An alternator's stator has 48 slots that open toward the bore. After winding, each slot's mouth must be closed so that no wire can come out and touch the rotor. One part per slot, 38,400 a year.

Interfaces, as radii from the machine's axis:

- The slot is 12 mm wide from 178 to 216 mm. Its mouth, from 175 to 178 mm, is 4 mm wide.
- A 0.3 mm paper liner covers both flanks and stands 5 mm out of the core at each end. The core is 420 mm long.
- The winding needs the slot from 180 mm outward.
- In the top slots the part carries the copper's weight, about 0.75 kg.
- It lies in the air gap's alternating field and is varnished in with the winding, whose insulation is class H (180 °C).
- It is pushed in from one end.

Steel here would short-circuit the field across the slot's mouth and heat up, so the wedge has to be an insulator. I use G10 glass-epoxy laminate, sawn to length from strip.

It is a flat strip 11.2 mm wide, the slot less its two liners and 0.2 mm of play, so it rests on 3.6 mm of steel at each side of the mouth. It is 2 mm thick, which is all the depth that the winding leaves. The length of 430 mm matches the liner, so the wires stay covered where they leave the core. The varnish then bonds it in place.

The strip needs that play to go in. The liners stand 11.4 mm apart, so a strip of 11.4 mm would have none, and on its way through 420 mm of stacked sheets it would jam or tear the paper. The width's tolerance is +0/-0.2 mm, which makes the play 0.2 to 0.4 mm; centred, the narrowest strip still rests on 3.5 mm of steel at each side.

One weakness remains: G10 is good to about 130 °C, short of the winding's class H. The temperature at the slot's mouth has to be measured at full load, and a laminate of higher class used if it runs hotter.

CAD program (build123d, mm):

```python
"""Slot wedge.

X runs along the machine's axis, with the core from -740 to -320. Z points outward from the axis;
its zero is the middle of the strip's thickness, which lies at a radius of 179 mm in the machine.
"""

from build123d import *

RIGHT = (1, 0, 0)
REAR = (0, 1, 0)
UP = (0, 0, 1)
STACK_X = (-740, -320)
SLOT_W = 12
LINER_T = 0.3
LINER_CUFF = 5
WEDGE_T = 2
WEDGE_PLAY = 0.2  # between the liners, so that the strip slides in; its width is held to +0/-0.2


def polygon(*corners):
    """A closed outline; a third number at a corner rounds it."""
    with BuildSketch() as outline:
        Polygon(*[c[:2] for c in corners], align=None)
        for corner in corners:
            if corner[2:] and corner[2]:
                fillet(outline.vertices().sort_by_distance((*corner[:2], 0))[0], corner[2])
    return outline.sketch


def rect(u0, u1, v0, v1, radius=0):
    return polygon((u0, v0, radius), (u1, v0, radius), (u1, v1, radius), (u0, v1, radius))


def rects(width, height, at=((0, 0),), radius=0):
    return Sketch([rect(*pair(width / 2, u), *pair(height / 2, v), radius).face() for u, v in at])


def pair(offset, centre=0):
    return centre - offset, centre + offset


ACROSS = {"x": (Plane.YZ, RIGHT), "y": (Plane.XZ, REAR), "z": (Plane.XY, UP)}


def pad(axis, lo, hi, sketch, mode=Mode.ADD):
    plane, way = ACROSS[axis] if isinstance(axis, str) else (axis, axis.z_dir)
    extrude(sketch.moved(Pos(Vector(way) * min(lo, hi)) * plane.location), abs(hi - lo), dir=way, clean=len(sketch.faces()) < 12, mode=mode)


with BuildPart() as wedge:
    pad("x", STACK_X[0] - LINER_CUFF, STACK_X[1] + LINER_CUFF, rects(SLOT_W - 2 * LINER_T - WEDGE_PLAY, WEDGE_T))

result = wedge.part
```
